Two dies in a press tool each receive a round 5 mm punch that pierces the pilot holes in 0.5 mm silicon steel strip of 400 MPa shear strength, at 300 strokes/min under a thin film of stamping oil. Measured from the punch's axis and the underside of the 25 mm die plate, each die pushes by hand from below into a centred 12 × 12 mm window with 0.8 mm corners, whose lowest 5.01 mm widens to 16 mm across the strip over a 5 mm length; it stands on a flat plate that carries the cutting force and takes the slugs through a 7 mm hole. It has to finish level with the die plate, stay down as the punch withdraws, and run a million strokes between sharpenings, at least eight of 0.1 mm each; 20 are needed a year.

Each stroke shears π × 5.04 mm × 0.5 mm × 400 MPa = 3.2 kN over one small round edge, and that edge has to last a million strokes. I use tungsten carbide, which resists this wear better than tool steel. The die is a plain block without threads, wire-cut from a sintered blank and diamond-ground. Only the wider bore under the cutting edge ends inside the block, where a wire can't cut it, so it is spark-eroded from below with a round electrode.

At 11.99 mm square it has 0.01 mm of play in its window, enough to push in by hand while the hole can shift only 0.005 mm either way. Two heels, 4 mm long and 5 mm high, reach 15 mm across and catch under the die plate, so the withdrawing punch cannot lift the die. A shallow groove above each heel gives the grinding of the flank a run-out.

The hole is 5.04 mm, 0.02 mm a side over the punch. It stays straight for 3 mm, so ten sharpenings still leave 2 mm. Below that it opens to 5.84 mm and the slugs fall free. The wall is 2.8 mm at its thinnest, beside the grooves.

The model, in CadQuery:

```python
"""Pilot die."""

import cadquery as cq

PILOT_D = 5
CUT_GAP = 0.04  # a piercing die is this much wider than its punch, for 0.5 strip
DIE_T = 25
NECK_W, NECK_DEPTH = 1.5, 0.25  # run-out at shoulders and heels
WIRE_R = 0.2  # corner that the wire leaves
DIE_R = 0.8  # corners of the dies and their windows
PILOT_DIE = (12, 12)
DIE_PLAY = 0.01
HEEL_W = 1.5
HEEL_H = 5
LAND, RELIEF = 3, 0.4  # straight cutting land, and the step behind it


def heels(length, width):
    """Both heels of a die, which are a third of its length."""
    return (
        cq.Workplane("XY")
        .rect(length // 3, width + 2 * HEEL_W)
        .extrude(HEEL_H)
        .edges("|Z")
        .fillet(WIRE_R)
    )


def heel_necks(length, width):
    """The run-outs over a die's heels, cut along x."""
    return (
        cq.Workplane("YZ")
        .pushPoints([(side * (width / 2 + HEEL_W), HEEL_H + NECK_W / 2) for side in (-1, 1)])
        .rect(2 * (HEEL_W + NECK_DEPTH), NECK_W)
        .extrude(length, both=True)
        .edges("|X")
        .fillet(WIRE_R)
    )


def die_blank(length, width):
    """A carbide block that pushes into its window from below, up to its heels."""
    return (
        cq.Workplane("XY")
        .rect(length - DIE_PLAY, width - DIE_PLAY)
        .extrude(DIE_T)
        .edges("|Z")
        .fillet(DIE_R - DIE_PLAY / 2)
        .union(heels(length, width))
        .cut(heel_necks(length, width))
    )


punch_d = PILOT_D

r = (punch_d + CUT_GAP) / 2
die = (
    die_blank(*PILOT_DIE)
    .cut(cq.Workplane("XY").circle(r).extrude(DIE_T))
    .cut(cq.Workplane("XY").circle(r + RELIEF).extrude(DIE_T - LAND))
)

result = die
```
